Four posts hold an instrument platform above the cross beams of a small boat. One boat a year makes four posts.

Heights are from the beam's top face.
- The post stands on a 30 mm square beam. An M8 screw comes up through the beam on the post's axis and projects 19 mm.
- At the top a 30 mm square cross rail butts against the post's inner face, with its centre at 285. Its end has an M8 thread on its axis. An M8 × 40 screw must reach 19 mm into it through the post.
- The platform lies on the rails at 300 and is cut away round the post, which may not stand above the rails.
- A corner bracket under a side rail is held to the post by an M6 screw at 252.
- Allow a 100 N sideways pull at the top, taken by one post.
- Spray and salt water.

The beam and the rail that meet this post are 30 mm square, and the bracket wants an M6 fixing in its face. A length of 30 mm T-slot profile does this with a slot nut, so the post is sawn from anodised 6063-T6 stock.

It is 300 long, level with the rails. The core at the foot is tapped M8 to 24 mm, 5 more than the screw needs. At 285 an 8.5 cross hole has a 14 mm counterbore, 9 deep. That leaves 21 mm under the head, so the 40 mm screw enters the rail by 19.

The 100 N pull gives 30 N m at the foot. With a section modulus of about 1,970 mm³ the profile sees 15 MPa. With 2,000 N in the foot screw the post would just tip over its edge, a 15 mm lever. To keep the whole foot shut, the screw must press its 350 mm² or so with those 15 MPa, which takes about 5,300 N. An M8 gives that: at 15 N m and a torque factor of 0.2 it pulls 9,400 N.

The top end is open to hands, so its edges are broken by 0.3.

The part in build123d (millimetres):

```python
"""Leg."""

from build123d import *

PORT, STARBOARD = 1, -1
HANDS = {PORT: "port", STARBOARD: "starboard"}
X, Y, Z = Vector(1, 0, 0), Vector(0, 1, 0), Vector(0, 0, 1)
HULL_X = 400
DEBURR = 0.3
FRONT_SLEEVE_L, REAR_SLEEVE_L = 200, 275
PIN_HOLE = 8.2
PIN_OFFSET = 55
PROFILE, PROFILE_R, CORE_D, VOID_D, VOID_AT = 30, 2, 6.8, 4.2, 11.6  # 30 x 30 T-slot profile, slot 8
SLOT_W, SLOT_ROOM, SLOT_LIP, SLOT_DEPTH, SLOT_FLOOR = 8.2, 16.5, 2.2, 9, 8.5
HALF = PROFILE / 2
BOLT_D = 8
BOLT_HOLE = 8.5
BOLT_BORE = 14
CORE_THREAD = 24
CLEARANCE = {2.5: 2.7, 3: 3.4, 4: 4.5, 5: 5.5, 6: 6.6, 8: 9}
BEAM_LS = (2 * HULL_X + FRONT_SLEEVE_L, 2 * HULL_X + REAR_SLEEVE_L)
SPAN = 400
LEG_L, LEG_X = 300, 215
CROSS_RAIL_L, SIDE_RAIL_L = 2 * LEG_X - PROFILE, SPAN - PROFILE
ARM_L = 300
UPRIGHT_L, UPRIGHT_Z, TIE_RAIL_L = 530, -25, 235
UPRIGHT_X = TIE_RAIL_L / 2 + HALF
UPPER_TIE_Z = 260
POLE_L = 830
PIVOT_L = 33
PIVOT_PLAY = 0.5
PIVOT_X = UPRIGHT_X + HALF + PIVOT_PLAY
LOWER_TIE_L = 2 * (PIVOT_X - PIVOT_L)


def seat(origin, way, across=None):
    """A place with its z along way and its x along across."""
    way = Vector(way)
    return Location(Plane(origin=origin, z_dir=way, x_dir=across or (Y if abs(way.X) > 0.9 else X)))


def profile_section():
    floor, shoulder = HALF - SLOT_DEPTH, HALF - SLOT_DEPTH + (SLOT_ROOM - SLOT_FLOOR) / 2
    flank = [(floor, SLOT_FLOOR / 2), (shoulder, SLOT_ROOM / 2), (HALF - SLOT_LIP, SLOT_ROOM / 2), (HALF - SLOT_LIP, SLOT_W / 2), (HALF, SLOT_W / 2)]
    with BuildSketch(mode=Mode.PRIVATE) as section:
        RectangleRounded(PROFILE, PROFILE, PROFILE_R)
        with PolarLocations(0, 4):
            Polygon(*[(x, -y) for x, y in flank], *flank[::-1], align=None, mode=Mode.SUBTRACT)
        with GridLocations(2 * VOID_AT, 2 * VOID_AT, 2, 2):
            Circle(VOID_D / 2, mode=Mode.SUBTRACT)
        Circle(CORE_D / 2, mode=Mode.SUBTRACT)
    return section.sketch


def beam_holes(length, *more):
    """Its length, bolt holes and pin holes; more: further bolts, from its middle."""
    bolts = [(LEG_X, BOLT_HOLE, Y), *more]
    return length, [(length / 2 + s * x, d, side) for x, d, side in bolts for s in HANDS], [length / 2 + s * (HULL_X - PIN_OFFSET) for s in HANDS]


MEMBERS = {
    "Front beam": (*beam_holes(BEAM_LS[0], (UPRIGHT_X, CLEARANCE[6], -X)), ()),
    "Rear beam": (*beam_holes(BEAM_LS[1]), ()),
    "Leg": (LEG_L, [(LEG_L - HALF, BOLT_HOLE, Y)], [], (0,)),
    "Cross rail": (CROSS_RAIL_L, [], [], (0, 1)),
    "Top side rail": (SIDE_RAIL_L, [(SIDE_RAIL_L / 2, BOLT_HOLE, Y)], [], ()),
    "Lower side rail": (SIDE_RAIL_L, [], [], ()),
    "Antenna arm": (ARM_L, [], [], (0, 1)),
    "Upright": (UPRIGHT_L, [(UPPER_TIE_Z - UPRIGHT_Z, BOLT_HOLE, Y)], [], (0,)),
    "Upper tie rail": (TIE_RAIL_L, [(TIE_RAIL_L / 2, CLEARANCE[6], Y)], [], (0, 1)),
    "Lower tie rail": (LOWER_TIE_L, [], [], (0, 1)),
    "Pole": (POLE_L, [], [], ()),
}
name = "Leg"
open_ends = (1,)

length, bolts, pins, tapped = MEMBERS[name]
section = profile_section()
with BuildPart() as bar:
    extrude(section, amount=length, dir=(0, 0, 1))
    for end in open_ends:
        chamfer(bar.edges().group_by(Axis.Z)[-end], DEBURR)
    for z, d, side in bolts:
        with Locations(seat(side * HALF + Z * z, side)):
            CounterBoreHole(d / 2, BOLT_BORE / 2, SLOT_DEPTH, PROFILE)
    for z in pins:
        with Locations(seat((0, 0, z), X)):
            Cylinder(PIN_HOLE / 2, PROFILE, mode=Mode.SUBTRACT)
    for end in tapped:
        with Locations((0, 0, end * length)):
            Cylinder(BOLT_D / 2, 2 * CORE_THREAD, mode=Mode.SUBTRACT)

result = bar.part
```
